Bolting through thin square tube dents it, and I want a spacer inside that stops this. The tube is aluminium, 40 mm outside with 2 mm walls, and its outside size scatters by up to 0.27 mm. An M6 bolt crosses it, tightened to 5 kN. The near wall has a 10.2 mm hole through which the spacer is dropped in; the far wall has a 6.6 mm hole for the bolt alone. Once the bolt is tight, the tube's near wall must be gripped firmly too, whatever the scatter, and the plate or washer over the hole must end up supported. The frame of one drone takes 40 of them and we build 20 drones, so 800 a year. They stay in place for life, outdoors.

The spacer stands on the inside of the far wall, which leaves 38 mm to the near face. I make it 0.1 mm shorter than the measured depth, which is 37.9 mm in a true tube, so the bolt always pulls the near wall down a little before the plate meets the spacer. Much shorter, and the plate would lose that support.

A fixed 0.3 mm of room, just more than the scatter of the tube's outside size, wouldn't do, because the wall's thickness scatters too, commonly by 0.2 mm. At worst 40 - 0.27 - 2.2 = 37.53 mm is left, and a 37.7 mm spacer would stand 0.17 mm proud: the near wall is then not gripped. Before facing, measure the depth through the drilled holes of each drone's tubes, and face its 40 spacers 0.1 mm shorter than the shallowest; a hole over 0.4 mm deeper than that gets a spacer of its own length. The model takes the measured depth as SLEEVE_DEPTH; until one is entered, it draws the spacer for the true tube's 38 mm.

Drawn 6061-T6 tube, 10 mm outside with a 1.5 mm wall, drops through the 10.2 mm hole but can't pass the 6.6 mm one. Its 7 mm bore clears the bolt by 0.5 mm all round. The ring has 40 mm² of section, so 5 kN presses it with 125 MPa, about half its yield. Aluminium against the aluminium tube also avoids a corrosion couple.

Sawing alone wouldn't hold the length, so each piece is faced to size and deburred. I have them sawn 39.5 mm long, since the deepest hole needs 40.27 - 1.8 - 0.1 = 38.37 mm. There is no other feature.

The model, in CadQuery:

```python
"""Small sleeve."""

import cadquery as cq

TUBE, TUBE_WALL = 40, 2
SLEEVE_D = {6: 10, 8: 12}
SLEEVE_WALL = 1.5
SLEEVE_DEPTH = TUBE - TUBE_WALL  # of a true tube; enter the shallowest depth measured through each drone's holes
SLEEVE_ROOM = 0.1  # below the near face; the sleeves are faced to length
SLEEVE_L = SLEEVE_DEPTH - SLEEVE_ROOM  # a sleeve stands on the far wall and ends below the near face, so that its bolt clamps the tube


def round_tube(d, wall, length):
    return cq.Workplane("XY").circle(d / 2).circle(d / 2 - wall).extrude(length)


def make_small_sleeve():
    return round_tube(SLEEVE_D[6], SLEEVE_WALL, SLEEVE_L)


result = make_small_sleeve()
```
